Design the top half of a six-rotor toy drone's airframe; 100,000 a year. Datum is the joint plane with the lower shell, at the rotor circle's centre, y aft. Six motors stand 48 mm out at 60° steps, the first on x. Each 6 mm can rises 3.3 mm above the joint and must be gripped there; its 1.8 mm nose and 0.8 mm shaft continue toward a propeller at 5.5 mm. Each motor cup ends in a part ring, radius 3.8 to 4.7 mm, 0.8 mm high. Toward -60°, 9° and 85° from x, and mirrored, each pod needs a catch at joint level for a guard's 4.7 mm tongue, reaching radius 6.65 mm.

1.4 mm screws come from below, through bosses that end 0.4 mm under the joint, at (±14.7, -25.4), (±22.3, -4.1) and (±19.5, 17.9). Sockets rise to 3.5 mm; with their plugs they fill x ±2.5, y -13.1 to -7, and on each side x 4.5 to 10.6, y 0.7 to 4.7. A canopy covers the middle. Its 1.4 mm screws go up through the deck at (0, -26.7) and (±9.6, 8.2), and its pegs come down into it, 1.6 mm at (0, -30.2) and 1.1 mm at (±22.1, 29). A lens under its front needs an opening for light, 4 to 7.8 mm wide, from y -23.8 to -19.4. Each rotor lifts 0.13 N. No mould slides.

Thrust is tiny, so motor grip, knocks and mould filling set the shape. ABS is stiff, takes tapping screws and moulds cleanly.

The arms have a roof-shaped top, 3.8 mm high and about 1.3 mm thick measured upright, which closes into a hollow beam with the lower shell. Each motor seat has a 6.1 mm bore with six flats 5.9 mm across. The flats crush slightly on the 6 mm can, and the grip depends on that crush: the crown's six 1 mm slits start 2.7 mm above the joint and free only the top 0.6 mm of the seat. A groove takes the cup's ring and lines up the halves.

The guard's catch is a loop hanging 1.4 mm below the joint. Mould steel reaches down through it, so it needs no slide. The deck's underside is only 2.5 mm above the joint, too low for the 3.5 mm sockets, so a hatch opens over them. A second hatch lies behind it, and the bridge between them carries the gate, in the middle of the deck.

CAD program (build123d, mm):

```python
"""Upper shell. Heights count from the floor that the drone stands on; the joint plane is at z = 29.4."""

import math
from functools import cache
from build123d import *

MOTOR_CIRCLE = 96
FRONT, SIDE, REAR = (-60, -60), (0, 9), (60, 85)  # left arms: bearing of the motor, heading of its pod
DECK = 33.2
SEAM = 29.4
LIP = 0.5  # upright land on each side of the seam
ROOF_DROP = 1.3  # upright thickness of the sloping roof
DRAFT = 1.5
MOTOR_TOP = 32.7
MOTOR_NOSE_D = 1.8
MOTOR_NOSE_H = 0.4
MOTOR_PLAY = 0.2  # between the can and the crown's roof; it stands on the cup's ledge
MOTOR_SEAT = (6.1, 5.9)  # the crown's bore, and across the crush flats of crown and cup
FIT = 0.1  # a side, between mouldings
COLLAR_R, COLLAR_TOP = 6.05, 32
CROWN_R, CROWN_TOP = 4.3, 33.7
NECK_R, NECK_TOP, NECK_BORE = 1.6, 34.4, 1.2
SLITS, SLIT_W, SLIT_FROM = 6, 1, 2.4
GROOVE_R, GROOVE_TOP = (3.7, 4.85), 30.4
LOOP_R, LOOP_GAP, LOOP_W = (6.25, 7.15), 5, 7.6
LOOP_BOTTOM, LOOP_BAR_TOP, WINDOW_TOP = 28, 29, 30.6
ARM_END = 4  # the arms run into the collars up to this far from the rotor axis
NOSE = [(0, -34.5), (2.6, -31.6), (2.9, -25.8), (6.6, -25.6), (6.8, -17), (0, -17)]
JAW = [(0, -34.5), (2.6, -31.6), (6.6, -25.6), (6.8, -17), (0, -17)]
SCREW_HOLE, NOSE_SCREW, CANOPY_SCREWS = 3.2, (0, -26.7), [(hand * 9.6, 8.2) for hand in (1, -1)]
NOSE_PEG = (0, -30.2, 1.6)  # x, y and diameter; the canopy is gated on its end
PEGS = [NOSE_PEG, *((hand * 22.1, 29, 1.1) for hand in (1, -1))]
HATCHES = [[(0, -16.2), (4.6, -16.2), (9.2, -9.5), (12.2, -3), (12.2, 5), (7.6, 6), (0, 6)],
           [(0, 10.4), (7.6, 10.4), (12.2, 11.4), (8.5, 19.5), (0, 20.3)]]
SPRUE_AT, SPRUE_D = (0, 8.2), 2  # the gate's stub, on the bridge between the hatches
LIGHT_WELL = [(0, -23.8), (2, -23.8), (3.9, -19.4), (0, -19.4)]
DECK_RIBS, RIB_RISE = [((14.1, -24.4), (11, -15.2), 0.7), ((15.8, -4.4), (17, -6.1), 0.8)], 0.4
ROOF_GROOVES = [((24.8, -8.1), (30.9, -7), 1), ((19.3, 10.4), (23.4, 9.6), 0.7)]
GROOVE_DEPTH = 0.3
PILOT_D, CLEAR_D, BOSS_D = 1.1, 1.6, 3  # for tapping screws 1.4
SCREW_AT = {FRONT: (18.7, 0), SIDE: (26, 0), REAR: (24, 2.4)}  # back from each motor and aside
BOSS_JOINT = 29  # the bosses of the two shells meet here, above the leads
ARMS = [(FRONT, 1), (SIDE, 1), (REAR, 1), (REAR, -1), (SIDE, -1), (FRONT, -1)]  # anticlockwise; 1 is left
BASE = (Align.CENTER, Align.CENTER, Align.MIN)
HANG = (Align.CENTER, Align.CENTER, Align.MAX)


def on_arm(arm, back=0.0, aside=0.0, hand=1):
    """A point in plan, back from the motor along its arm, and aside."""
    bearing, heading = map(math.radians, arm)
    x = MOTOR_CIRCLE / 2 * math.cos(bearing) - back * math.cos(heading) - aside * math.sin(heading)
    y = MOTOR_CIRCLE / 2 * math.sin(bearing) - back * math.sin(heading) + aside * math.cos(heading)
    return hand * x, y


def facing(angle, hand):
    return angle if hand > 0 else 180 - angle


def mirrored(half):
    """The closed outline of which this is the left half."""
    return [p for p in half if p[0]] + [p for p in half[-1:] if not p[0] and p[1] != half[-2][1]] + \
        [(-x, y) for x, y in reversed(half) if x] + [p for p in half[:1] if not p[0] and p[1] != half[1][1]]


def inset(points, by):
    """An anticlockwise outline with every side moved inward."""
    moved = []
    for before, here, after in zip(points[-1:] + points, points, points[1:] + points[:1]):
        a, b = ((Vector(q) - Vector(p)).normalized().rotate(Axis.Z, 90) for p, q in ((before, here), (here, after)))
        corner = Vector(here) + (a + b) * (by / (1 + a.dot(b)))
        moved.append((corner.X, corner.Y))
    return moved


def taper(height, angle=DRAFT):
    return abs(height) * math.tan(math.radians(angle))


def outline(points, plane):
    """A polygon on a plane, or level at that height."""
    with BuildSketch(plane if isinstance(plane, Plane) else Plane.XY.offset(plane)) as sketch:
        Polygon(*points, align=None)
    return sketch.sketch


def faceted(sections):
    """A ruled loft through polygons, whose flat sides are true planes."""
    body = Solid.make_loft([section.face().outer_wire() for section in sections], ruled=True)
    return Solid(Shell([Face(Wire.make_polygon([edge @ 0 for edge in side.outer_wire().order_edges()])) if side.is_planar else side for side in body.faces()]))


def sided(points, hand):
    """An anticlockwise outline on the left, or its image on the right."""
    return [(hand * x, y) for x, y in points][::hand]


def stripe(start, end, width):
    a, b = Vector(start), Vector(end)
    aside = (b - a).normalized().rotate(Axis.Z, 90) * width / 2
    return [(p.X, p.Y) for p in (a - aside, b - aside, b + aside, a + aside)]


def rib(plan, foot, top):
    """An upright rib or block, drafted."""
    return faceted([outline(plan, foot), outline(inset(plan, taper(top - foot, 0.6)), top)])


FACETS = [
    ((6.5, -24.2), (6.1, -18.7)),
    (on_arm(FRONT, 19.5, -3.9), on_arm(FRONT, 19.5, -0.3)),
    (on_arm(FRONT, ARM_END, -3.7), on_arm(FRONT, ARM_END, -0.3)),
    (on_arm(FRONT, ARM_END, 3.7), on_arm(FRONT, ARM_END, 0.3)),
    (on_arm(FRONT, 19.5, 3.9), on_arm(FRONT, 19.5, 0.3)),
    ((16.6, -15.6), (11.3, -13.2)),
    (on_arm(SIDE, 29.3, -7), on_arm(SIDE, 29.8, -0.3)),
    (on_arm(SIDE, ARM_END, -4.3), on_arm(SIDE, ARM_END, -0.3)),
    (on_arm(SIDE, ARM_END, 4.3), on_arm(SIDE, ARM_END, 0.3)),
    (on_arm(SIDE, 21, 5.8), on_arm(SIDE, 22, 0.3)),
    ((21.8, 6), (16.4, -2.5)),
    ((23.4, 13.4), (19.9, 13.6)),
    (on_arm(REAR, ARM_END, -4.3), on_arm(REAR, ARM_END, -1)),
    (on_arm(REAR, ARM_END, 4.3), on_arm(REAR, ARM_END, 1)),
    ((15.6, 22), (17, 13.8)),
    ((13.2, 27), (10.9, 23.6))]
SEAM_LINE = mirrored([low for low, high in FACETS])
DECK_LINE = mirrored([high for low, high in FACETS])
PODS = [Location((*on_arm(arm, hand=hand), 0), facing(arm[1], hand)) for arm, hand in ARMS]
ARM_SCREWS = [on_arm(arm, *SCREW_AT[arm], hand) for arm, hand in ARMS]


@cache
def roof(drop=0.0):
    """The faceted top of body and arms; dropped, it is the room under them."""
    with BuildPart() as body:
        add(faceted([outline(SEAM_LINE, SEAM + LIP - drop), outline(DECK_LINE, DECK - drop)]))
    return body.part


@cache
def head_room():
    # The hollow behind the cheeks, for the board's tongue
    with BuildPart() as room:
        plan = mirrored([(0, -33), (1.5, -31), (1.8, -24.6), (5.6, -24.5), (5.6, -16), (0, -16)])
        extrude(outline(plan, SEAM - 1), amount=DECK - ROOF_DROP - SEAM + 1)
    return room.part


@cache
def collar():
    """Collar, crown and neck over a motor, with the loop for the guard's tongue on +x."""
    with BuildPart() as pod:
        with BuildSketch(Plane.XZ) as section:
            Polygon((0, SEAM), (COLLAR_R, SEAM), (COLLAR_R, COLLAR_TOP), (CROWN_R, COLLAR_TOP), (CROWN_R - 0.15, CROWN_TOP),
                    (NECK_R, CROWN_TOP), (NECK_R, NECK_TOP), (0, NECK_TOP), align=None)
            fillet(section.vertices().group_by(Axis.Y)[1].sort_by(Axis.X)[-1], 0.6)
            fillet(section.vertices().group_by(Axis.Y)[-2].sort_by(Axis.X)[-1], 0.9)
        revolve(axis=Axis.Z)
        with BuildPart() as loop:
            with BuildSketch(Plane.XZ):
                Polygon((LOOP_R[0], LOOP_BOTTOM), (LOOP_R[1], LOOP_BOTTOM), (LOOP_R[1], WINDOW_TOP - 0.3), (COLLAR_R + 0.1, COLLAR_TOP - 0.5),
                        (COLLAR_R - 0.4, COLLAR_TOP - 0.5), (COLLAR_R - 0.4, SEAM), (LOOP_R[0], SEAM), align=None)
            revolve(axis=Axis.Z)
            with Locations((0, 0, SEAM)):
                Box(2 * LOOP_R[1], LOOP_W, 8, align=(Align.MIN, Align.CENTER, Align.CENTER), mode=Mode.INTERSECT)
            with Locations((0, 0, LOOP_BAR_TOP)):
                Box(4 * LOOP_R[1], LOOP_GAP, 8, align=BASE, mode=Mode.SUBTRACT)
    return pod.part


@cache
def collar_room():
    # Motor seat, the groove for the cup's spigot and the window for the guard's tongue
    seat, nose, top = MOTOR_SEAT[1] / 2 - 0.05, MOTOR_NOSE_D / 2 + FIT, MOTOR_TOP + MOTOR_PLAY
    with BuildPart() as room:
        with BuildSketch(Plane.XZ):
            Polygon((0, SEAM - 0.2), (GROOVE_R[1], SEAM - 0.2), (GROOVE_R[1], GROOVE_TOP), (GROOVE_R[0], GROOVE_TOP), (GROOVE_R[0], SEAM),
                    (seat + 0.3, SEAM), (seat, SEAM + 0.3), (seat, MOTOR_TOP), (seat - 0.3, top), (nose, top), (nose, MOTOR_TOP + MOTOR_NOSE_H),
                    (NECK_BORE / 2, MOTOR_TOP + MOTOR_NOSE_H + 0.2), (NECK_BORE / 2, NECK_TOP), (0, NECK_TOP), align=None)
        revolve(axis=Axis.Z)
        with BuildSketch(Plane.XY.offset(SEAM)):
            Circle(MOTOR_SEAT[0] / 2)
            RegularPolygon(MOTOR_SEAT[1] / 2, SLITS, major_radius=False, rotation=180 / SLITS, mode=Mode.INTERSECT)
        extrude(amount=MOTOR_TOP - SEAM)
        with BuildSketch(Plane.XY.offset(SEAM - 0.2)):
            Circle(COLLAR_R)
            with Locations((GROOVE_R[0] + 0.1, 0)):
                Rectangle(COLLAR_R, LOOP_GAP, align=(Align.MIN, Align.CENTER), mode=Mode.INTERSECT)
        extrude(amount=WINDOW_TOP - SEAM + 0.2)
    return room.part


@cache
def crown_slits():
    with BuildPart() as slits:
        with Locations((0, 0, COLLAR_TOP + 0.1)), PolarLocations(SLIT_FROM, SLITS, 180 / SLITS):
            Box(CROWN_R + 0.1 - SLIT_FROM, SLIT_W, 2, align=(Align.MIN, Align.CENTER, Align.MIN))
    return slits.part


@cache
def make_upper_shell():
    nose, jaw = mirrored(NOSE), mirrored(JAW)
    under_deck = DECK - ROOF_DROP
    with BuildPart() as shell:
        add(roof())
        extrude(outline(SEAM_LINE, SEAM), amount=LIP)
        add(faceted([outline(inset(nose, 0.05), SEAM), outline(inset(nose, 0.2), DECK)]))  # nose and cheeks
        add(faceted([outline(jaw, SEAM), outline(inset(jaw, 0.5), SEAM + 1.2)]))  # upper lip
        with Locations(*PODS):
            add(collar())
        for hand in (1, -1):  # ribs that carry the arms' ridges onto the deck
            add([rib(sided(stripe(*ridge), hand), DECK - 0.5, DECK + RIB_RISE) for ridge in DECK_RIBS])
        with BuildPart(mode=Mode.SUBTRACT):  # a slot in each side arm, and a panel line at the root of each rear arm
            for hand in (1, -1):
                for groove in ROOF_GROOVES:
                    extrude(outline(sided(stripe(*groove), hand), SEAM + LIP), amount=DECK - SEAM)
            add(roof(GROOVE_DEPTH), mode=Mode.SUBTRACT)
        add([roof(ROOF_DROP), head_room()], mode=Mode.SUBTRACT)
        with Locations(*PODS):
            add(collar_room(), mode=Mode.SUBTRACT)
            add(crown_slits(), mode=Mode.SUBTRACT)
        for opening in (*HATCHES, LIGHT_WELL):
            extrude(outline(mirrored(opening), under_deck - 0.2), amount=2, mode=Mode.SUBTRACT)

        # Bosses of the arm screws, the gate's stub, and holes for the canopy's pegs and screws
        with Locations(*[(*at, BOSS_JOINT) for at in ARM_SCREWS]):
            Cone(BOSS_D / 2 - 0.05, BOSS_D / 2, under_deck + 0.15 - BOSS_JOINT, align=BASE)
            add(pilot_hole(SCREW_HOLE), mode=Mode.SUBTRACT)
        with Locations((*SPRUE_AT, DECK)):
            Cone(SPRUE_D / 2 + 0.1, SPRUE_D / 2, NECK_TOP - DECK, align=BASE)
        for x, y, d in PEGS:
            with Locations((x, y, DECK)):
                Cylinder(d / 2 + FIT, 2, align=HANG, mode=Mode.SUBTRACT)
        with Locations(*[(*at, DECK) for at in (NOSE_SCREW, *CANOPY_SCREWS)]):
            Cylinder(CLEAR_D / 2, 3, align=HANG, mode=Mode.SUBTRACT)
    return shell.part


def pilot_hole(depth):
    # With a lead-in, and a coned end that follows the screw's point
    r = PILOT_D / 2
    with BuildPart() as hole:
        with BuildSketch(Plane.XZ):
            Polygon((0, 0), (r + 0.2, 0), (r, 0.3), (r, depth - 0.6), (0.2, depth), (0, depth), align=None)
        revolve(axis=Axis.Z)
    return hole.part


result = make_upper_shell()
```
